The tank is hollow-moulded HDPE, and its filler neck comes out too rough to seal or lock a cap. Give it a precise mouth. The neck's flat top runs from its 136 mm opening to 150 mm across, then rounds off.

Zero is your sealing face, up positive. On it rests a strainer basket, 135 mm in body, with a flange 143 mm across. Outside that a foam gasket presses, out to 158 mm. It is 5 mm thick, and 3.4 mm when the cap is shut. The cap goes on with a 35° turn, clockwise from above. It has three inward lugs, evenly spaced, each 30° long, 159.2 mm across inside and lying from -3 to -6 mm when shut. A full-height stop, 2° long, stands right behind each lug and another 35° ahead of it, so that your lugs end the turn both ways. The skirt round them is 168.6 mm inside. The gasket has to be squeezed as the cap turns.

The joint to the tank must be tight for good against spray mix and sloshing. Gloved hands open it several times an hour. 3,000 a year.

I mould the ring in HDPE, the tank's own material, so it can be spin-welded on. That leaves no seal or screw between the two to leak.

A narrow skirt stands on the neck. Its foot runs from 143.4 to 149.6 mm across, so the whole weld lies on the flat and not on the rounded edge. The bore is 136 mm, the same as the opening.

On top is a flange 3 mm thick and 158 mm across, which gives strainer and gasket one flat face. Three lugs, 30° long, reach out to 168 mm across, just inside the cap's skirt. Their undersides at -3 mm hold the cap's lugs, and their ends meet its stops. One end of each has a ramp, 12 mm long and about 1.2 mm high, which draws the cap down on its gasket as it turns. Of the gasket's 1.6 mm squeeze, the hand presses the first 0.45 mm and the ramp does the rest.

At 14 mm high, the ring leaves 8 mm between the cap's lugs and the tank. Flange and lugs lie above the narrower skirt, so the mould opens along the axis without slides.

The part in CadQuery (millimetres):

```python
"""Neck ring."""

import cadquery as cq

MOUTH_D = 136
NECK_RING_H = 14
LUG_IN = 79
LUG_OUT = 84
LUG_SPAN = 30


def turned(profile, span=360):
    """A profile of (radius, z) revolved about the upright axis."""
    return cq.Workplane("XZ").polyline(profile).close().revolve(span, (0, 0, 0), (0, 1, 0))


def sectors(r0, r1, z0, z1, start, span):
    """Three like stretches of a ring, evenly spaced."""
    sector = turned([(r0, z0), (r1, z0), (r1, z1), (r0, z1)], span)
    return [sector.rotate((0, 0, 0), (0, 0, 1), start + 120 * k) for k in range(3)]


def make_neck_ring():
    """z = 0 is the sealing face. Each lug has a ramp that draws the cap down."""
    r = MOUTH_D / 2
    neck = turned([(r, 0), (LUG_IN, 0), (LUG_IN, -3), (r + 7.5, -3), (r + 7, -3.5), (r + 6.8, -NECK_RING_H), (r + 3.7, -NECK_RING_H), (r + 3.5, -3.5), (r + 3, -3), (r, -3)])
    for lug in sectors(LUG_IN - 1, LUG_OUT, -3, 0, 0, LUG_SPAN):
        neck = neck.union(lug)
    ramp = (
        cq.Workplane("YZ")
        .workplane(offset=LUG_IN)
        .polyline([(-12, -3), (0.5, -3), (0.5, -1.8)])
        .close()
        .extrude(6)
    )
    for k in range(3):
        neck = neck.cut(ramp.rotate((0, 0, 0), (0, 0, 1), LUG_SPAN + 120 * k))
    return neck


result = make_neck_ring()
```
